A cart's battery stands in a folded steel cradle and is lifted out from above for service. It must not knock against the steel while driving. One identical buffer goes on each of the four sides.

Datum: top of the cradle's floor.
- Battery: 148 × 240 × 178 mm, 7.2 kg, plastic case, lower edges chamfered 2.5 mm.
- Gap between battery and steel: 2 mm on every side.
- Flat steel to sit on: at the two ends 180 mm long, from 2 to 17 mm above the floor; at the two sides 130 mm long and higher.
- Hardest braking, with the cart empty: 5.3 m/s².
- Quantity: 200 a year.

The gap is only 2 mm and the load small: 7.2 kg × 5.3 m/s² ≈ 38 N. A soft foam strip does the job, and laser cutting from sheet needs no die.

The strip is 3 mm thick when free. In the 2 mm gap it is squeezed by a third, so it keeps touching the case when sheet and battery vary a little, and still lets the battery slide in from above.

Two places set its face. The end lips offer 15 mm of flat height, so 12 mm fits clear of the bend. The sides offer 130 mm of length, so 100 mm fits all four places and one piece serves everywhere. Braking then presses 38 N onto 1,200 mm², about 0.032 MPa. The corners have a 2 mm radius.

The model, in CadQuery:

```python
"""Battery strip, drawn lying flat: z = 0 is the face bonded to the steel, and x points up once it is in place. The origin is the middle of that face, 10 mm above the cradle's floor."""

import cadquery as cq

STRIP_FREE = 3
STRIP_SIZE = (100, 12)

long, high = STRIP_SIZE
r = 2

result = (
    cq.Workplane("XY")
    .rect(high, long)
    .extrude(STRIP_FREE)
    .edges("|Z")
    .fillet(r)
)
```
